- Nose band of a pool robot; holds a distance sensor and two lamps.
- Datum: the robot's middle, x to the tail, z up from the underside of the rollers' foam rings, which is 3 mm above the floor until the brushes bend.
- It fills a window from z 132 to 161 that wraps round the nose and ends at x −165 on both sides. Round the sensor's axis the window widens to a circle 29.2 mm across. The body's face is at x −231 on the centreline and sweeps back by 5.65° to y ±91, then by 51°.
- Sensor: on the centreline at z 146.5, facing forward. Head 25 mm across and 6 thick, M16 thread 14 long, nut 24 across flats.
- Lamps: polycarbonate, at y ±55, z 147.5, square to the swept face. Each lens is 50 × 6 mm and stands 4.8 mm out of a 54 × 13 shoulder.
- The body offers two upright lugs at x −199, y ±92, with slots 3.4 mm wide at z 146.5, open upward and reached from behind.
- Chlorinated water to 4 m, sun.
- Yearly need: 30,000.

PC-ASA is tough, weathers well and can be welded to the polycarbonate lamps, which then need no screws. PC-ABS welds to them too, but misses the need for sun: its ABS fades and turns brittle. The band is moulded with its draw straight ahead, so the sensor's well and the lamp slots come out without slides.

The wall is 2.5 mm and stands 0.6 mm proud of the body, with 0.3 mm of gap round the window. The sensor sits in a flared well about 4.5 mm deep, so its face stands 1.5 mm out and nothing shades it. Its thread passes a 16.5 mm hole, and the nut pulls up on a flat back.

Each lamp's shoulder lies against a flat seat behind a slot of 50.8 × 6.4 mm, which leaves the lens free while the shoulder is welded.

Two bosses, 6.2 mm at the tip, run back to the lugs and are cored for 2.9 mm screws from behind. The front stays free of screw heads.

The band's two ends are too weak without a stop. Each reaches about 70 mm past its screw, and with nothing behind it a push of 10 N at the tip bends it in by about 14 mm. The body's designer is therefore asked for a stop behind the last 15 mm of each end: the inner 1.4 mm of the body's 3.5 mm wall, left standing from z 132 up to the seam at z 144, 0.2 mm behind the band. Even if it is held only at its foot, such a stop of ABS (I = 15 × 1.4³ / 12 = 3.4 mm⁴, E about 2300 MPa) gives way by 10 × 12³ / (3 × 2300 × 3.4) = 0.7 mm, so the tip goes in by about 0.9 mm. A push at the band's upper edge, 17 mm above the stop, twists the end in by about 2 mm more. The band's inner face is plain there, to bear on the stop. Until the body has these stops, the ends stay too weak, and the band should not be made.

CAD program (FreeCAD, mm):

```python
"""Fascia, of PC-ASA, which stands the sun."""

import math
import FreeCAD as App
import Part
from FreeCAD import Vector

WALL, DRAFT, SEAT_DRAFT = 2.5, 0.7, 0.6
SIDES = (-1, 1)
MEDIUM = 2.9
PILOT = {MEDIUM: 2.3}
BOSS = {MEDIUM: 6.2}
WAIST = [(-232, 0, 220), (-223, 91, 40), (-163, 140, 30), (174, 140, 26), (208, 109, 40), (225, 0, 300)]
SEAM_Z = 144
FASCIA_Z0 = 132
FASCIA_Z1 = 161
FASCIA_END = -165
FASCIA_PROUD = 0.6
NOSE_Z = 146.5
SENSOR_D, SENSOR_THREAD, SENSOR_X = 25, 16, -227
BAR_Y, BAR_L, BAR_W = 55, 50, 6
BAR_ANGLE = math.degrees(math.atan2(WAIST[1][0] - WAIST[0][0], WAIST[1][1]))
BAR_X = WAIST[0][0] + BAR_Y * math.tan(math.radians(BAR_ANGLE)) + 3.2  # seat behind the fascia
LUG_X, LUG_Y = -199, 92


def outline(corners, level=0.0):
    """A wire through corners (x, y, radius), at that height."""
    points, runs = [Vector(x, y, level) for x, y, _ in corners], []
    for k, (point, (_, _, radius)) in enumerate(zip(points, corners)):
        if not radius:
            runs.append((point, point, point))
            continue
        back = (points[k - 1] - point).normalize()
        on = (points[(k + 1) % len(points)] - point).normalize()
        half = math.acos(back.dot(on)) / 2
        reach = radius / math.tan(half)
        middle = point + (back + on).normalize() * (radius / math.sin(half) - radius)
        runs.append((point + back * reach, middle, point + on * reach))
    edges = []
    for run, after in zip(runs, runs[1:] + runs[:1]):
        if run[0] is not run[2]:
            edges.append(Part.Arc(*run).toShape())
        edges.append(Part.LineSegment(run[2], after[0]).toShape())
    return Part.Wire(edges)


def inset(corners, by):
    """The same outline, smaller all round (larger, if by is negative)."""
    points = [complex(x, y) for x, y, _ in corners]
    hand = math.copysign(1, sum((a.conjugate() * b).imag for a, b in zip(points, points[1:] + points[:1])))
    moved = []
    for k, (point, (_, _, radius)) in enumerate(zip(points, corners)):
        a, b = ((v / abs(v)) for v in (point - points[k - 1], points[(k + 1) % len(points)] - point))
        turn = a.conjugate() * b
        point += 1j * hand * (a + b) * by / (1 + turn.real)
        moved.append((point.real, point.imag, radius and max(radius - by * math.copysign(1, hand * turn.imag), 0.2)))
    return moved


def oblong(x0, x1, y0, y1, radius=0):
    return [(x0, y0, radius), (x1, y0, radius), (x1, y1, radius), (x0, y1, radius)]


def centred(width, length, radius=0):
    return oblong(-width / 2, width / 2, -length / 2, length / 2, radius)


def slot(length, width):
    return centred(length, width, 0.48 * width)


def both_sides(half):
    """A whole outline from the half that lies on +y."""
    return half + [(x, -y, r) for x, y, r in half[::-1] if y]


def tan(degrees):
    return math.tan(math.radians(degrees))


def pad(corners, root, tip, draft=DRAFT):
    """A rib, wall or pocket between two levels. It has its outline at the tip, and widens toward the root by its draft."""
    if draft:
        wide = inset(corners, -abs(tip - root) * tan(draft))
        return Part.makeLoft([outline(wide, root), outline(corners, tip)], True, True)
    return Part.Face(outline(corners, root)).extrude(Vector(0, 0, tip - root))


def boss(d, root, tip, draft=DRAFT):
    """A round boss or cored hole between two levels, d across at the tip."""
    base, axis, height = Vector(0, 0, root), Vector(0, 0, math.copysign(1, tip - root)), abs(tip - root)
    if draft:
        return Part.makeCone(d / 2 + height * tan(draft), d / 2, height, base, axis)
    return Part.makeCylinder(d / 2, height, base, axis)


def bore(d, a, b):
    """A plain hole between two levels."""
    return boss(d, a, b, 0)


def pilot(screw, mouth, end):
    """A cored hole for a thread-forming screw; it has its size at 5 from the mouth."""
    return boss(PILOT[screw] - 2 * (abs(end - mouth) - 5) * tan(SEAT_DRAFT), mouth, end, SEAT_DRAFT)


def across(corners, y0, y1):
    """A side view (x, z, radius), extruded from y0 to y1."""
    face = Part.Face(outline(corners)).rotated(Vector(0, 0, 0), Vector(1, 0, 0), 90)
    return face.translated(Vector(0, y0, 0)).extrude(Vector(0, y1 - y0, 0))


def fascia_window(less=0.0):
    """The notch in shell and chassis that the fascia fills, seen from the side."""
    return inset([(-240, FASCIA_Z0 + 0.8, 0), (FASCIA_END - 0.7, FASCIA_Z0, 5), (FASCIA_END, SEAM_Z, 0), (FASCIA_END - 1, FASCIA_Z1, 5), (-240, FASCIA_Z1 - 0.8, 0)], less)


def facing(point, angle):
    """A placement whose z lies level, turned by that angle from -y."""
    return App.Placement(point, App.Rotation(Vector(0, 0, 1), angle) * App.Rotation(Vector(1, 0, 0), 90))


def bar_place(side):
    """A light bar's seat, its z pointing forward."""
    return facing(Vector(BAR_X, side * BAR_Y, NOSE_Z + 1), -90 - side * BAR_ANGLE)


def placed(shape, place, x=0):
    """The shape moved by x along its own x, then put in that place."""
    return shape.translated(Vector(x, 0, 0)).transformed(place.toMatrix())


FORWARD = facing(Vector(0, 0, NOSE_Z), -90)  # z is the distance ahead of the origin
SENSOR_WELL = centred(45, 19, 9)


def make_fascia():
    room = pad(inset(both_sides(WAIST), WALL - FASCIA_PROUD), FASCIA_Z0, FASCIA_Z1, 0)  # plain at the ends, to bear on the stops asked of the body
    # screw bosses
    room = room.cut([placed(boss(BOSS[MEDIUM], 225, -LUG_X), FORWARD, s * LUG_Y) for s in SIDES])
    room = room.fuse([placed(pilot(MEDIUM, -LUG_X, -LUG_X + 16), FORWARD, s * LUG_Y) for s in SIDES])

    fascia = pad(inset(both_sides(WAIST), -FASCIA_PROUD), FASCIA_Z0, FASCIA_Z1, 0)
    fascia = fascia.cut(room)
    fascia = fascia.common(across(fascia_window(0.3), -150, 150))

    fascia = fascia.fuse([
        placed(pad(inset(SENSOR_WELL, -2.2), -SENSOR_X + 2.2, -SENSOR_X - 2.2, 8), FORWARD),
        placed(boss(SENSOR_D + 3.3, -SENSOR_X + 3.6, -SENSOR_X - 2.2), FORWARD),
    ]).removeSplitter()
    for tool in (
        pad(SENSOR_WELL, -SENSOR_X + 5, -SENSOR_X, 20),
        boss(SENSOR_D + 0.4, -SENSOR_X + 5, -SENSOR_X),
        bore(SENSOR_THREAD + 0.5, -SENSOR_X, -SENSOR_X - 3),
    ):
        fascia = fascia.cut(placed(tool, FORWARD))
    fascia = fascia.cut([placed(bore(2.5, -SENSOR_X, -SENSOR_X - 3), FORWARD, s * 18) for s in SIDES])

    fascia = fascia.fuse([placed(pad(centred(BAR_L + 5, BAR_W + 7, 2), 2.2, 0, 12), bar_place(s)) for s in SIDES])
    fascia = fascia.cut([placed(pad(slot(BAR_L + 0.8, BAR_W + 0.4), -1, 6, 0), bar_place(s)) for s in SIDES])
    return fascia.removeSplitter()


result = make_fascia()
Part.show(result)
```
